A prosthetic forearm's case is split lengthwise, and this ring must keep its two halves together at the wrist and finish that end neatly; 40 are made a year. Heights count from the case's Ø64 shoulder: a Ø60 spigot rises to 14.8 mm, and a Ø49.4 disc of the hand's neck turns between 15 and 18 mm. The ring goes on last, over a neck that measures 48.7 mm across its corners, and an M4 button-head screw passes radially through it at 6 mm, with its head seated 32 mm from the axis, since the screw's tip sets the wrist's stop.

An unbroken hoop holds the halves without screws of its own. It is printed in gold PLA, standing on its skirt in 0.12 mm layers for gloss, with support under the lip at its top, which reaches 5.2 mm inward from the bore.

The bore is 60.4 mm, which leaves 0.2 mm a side on the spigot, and the outside is 65 mm, so the wall is 2.3 mm. At the top a 3 mm lip turns inward over the spigot's end. Its 50 mm hole clears the turning disc by 0.3 mm a side and lets the neck's corners through.

The outer top edge is rounded by 5 mm, which still leaves 1.6 mm at the inside corner. The screw passes a 4.4 mm hole, and a flat sunk 0.5 mm into the skin seats its head at 32 mm. Small bevels at the lower edge lead the ring onto the spigot.

The model, in CadQuery:

```python
"""Gold ring. Z runs toward the hand, and the case's shoulder lies at Z = 211."""

import cadquery as cq

PLAY = 0.3  # between printed faces that move
LEAD_IN = 0.4
CUFF_Z = 235
NECK_H = 6
DISC_D = 49.4
DISC_T = 3
STOP_Z = 217
STOP_D = 4
RING_Z, RING_H, RING_D, RING_EDGE, RING_WALL = 211, 18, 65, 5, 2.3

DISC_Z = CUFF_Z - NECK_H - DISC_T

outer, inner, hole, top = RING_D / 2, RING_D / 2 - RING_WALL, DISC_D / 2 + PLAY, RING_Z + RING_H
sunk = 2
stop_screw = cq.Workplane("ZX", origin=(0, outer - 0.5 + sunk, STOP_Z))

result = (
    cq.Workplane("XZ")
    .moveTo(inner + LEAD_IN, RING_Z)
    .lineTo(outer - LEAD_IN, RING_Z)
    .lineTo(outer, RING_Z + LEAD_IN)
    .lineTo(outer, top - RING_EDGE)
    .tangentArcPoint((outer - RING_EDGE, top), relative=False)
    .lineTo(hole, top)
    .lineTo(hole, DISC_Z)
    .lineTo(inner, DISC_Z)
    .lineTo(inner, RING_Z + LEAD_IN)
    .close()
    .revolve(360, (0, 0), (0, 1))
    .copyWorkplane(stop_screw)
    .cboreHole(STOP_D + 0.4, 2 * STOP_D + 0.3, sunk, depth=4 + sunk)
)
```
